The folding arm of a farm drone swings on one vertical pin, which has to be designed.

- The joint is a fork with a knuckle between its two eyes. The stack is 42 mm high and bored 6 mm throughout; each eye is 10 mm high.
- The lock on the joint's other side keeps a steady side load of 2.4 kN on the pin in flight.
- The arm is swung by hand through 90 degrees, many times a season, in dust and fertiliser.
- The pin goes in from above and must not work out in vibration. It must come out again when an arm is changed.
- There is free space above and below the joint.
- Quantity: 600 a year.

A headed pin with a clip at its lower end goes in from above and comes out without a press. It is turned from 420 stainless, then hardened and ground, because it must resist both rust and the wear of gritty folding.

The shank is 5.96 in the 6 mm bores: free to turn, with little slack. The load crosses it at two planes, so the shear is 2,400 / (2 x 27.9) = 43 MPa, which is low for hardened steel. Bending governs: from the middle of an eye to the middle of the knuckle's half is 10.5 mm, so the moment is 1,200 x 10.5 = 12,600 N mm and the stress 12,600 / 20.8 = 606 MPa. Hardened 420 yields at about 1,300 MPa, twice that; soft 420 would bend, so the hardening is needed for strength too.

The 10 mm head is 3 high and rests on the upper eye. The groove for a 5 mm retaining clip runs from 42.1 to 42.85 under the head. The clip is 0.7 thick, so the 42 mm stack keeps 0.15 of end play and is never pinched. A 0.5 chamfer on the tip leads the pin through the three bores.

The model, in build123d:

```python
"""Fold pin."""

from build123d import *

LEAD_IN = 0.5
FOLD_H = 42
PIN_D, PIN_PLAY, PIN_HEAD = 6, 0.04, 10


def section(points, plane=Plane.XZ):
    with BuildSketch(plane) as sketch:
        Polygon(*points, align=None)
    return sketch.sketch


PIN_R = (PIN_D - PIN_PLAY) / 2
PIN_GROOVE = (5, -FOLD_H - 0.85, -FOLD_H - 0.1)  # for a DIN 6799 clip: diameter, from, to
PIN_PROFILE = [(0, -FOLD_H - 3), (PIN_R - LEAD_IN, -FOLD_H - 3), (PIN_R, -FOLD_H - 3 + LEAD_IN), (PIN_R, 0), (PIN_HEAD / 2, 0), (PIN_HEAD / 2, 2.5), (PIN_HEAD / 2 - LEAD_IN, 3), (0, 3)]


def groove(d, low, high, outer):
    """Turns a groove between diameters d and outer."""
    revolve(section([(d / 2, low), (outer / 2, low), (outer / 2, high), (d / 2, high)]), Axis.Z, mode=Mode.SUBTRACT)


with BuildPart() as part:
    revolve(section(PIN_PROFILE), Axis.Z)
    groove(*PIN_GROOVE, PIN_HEAD)

result = part.part
```
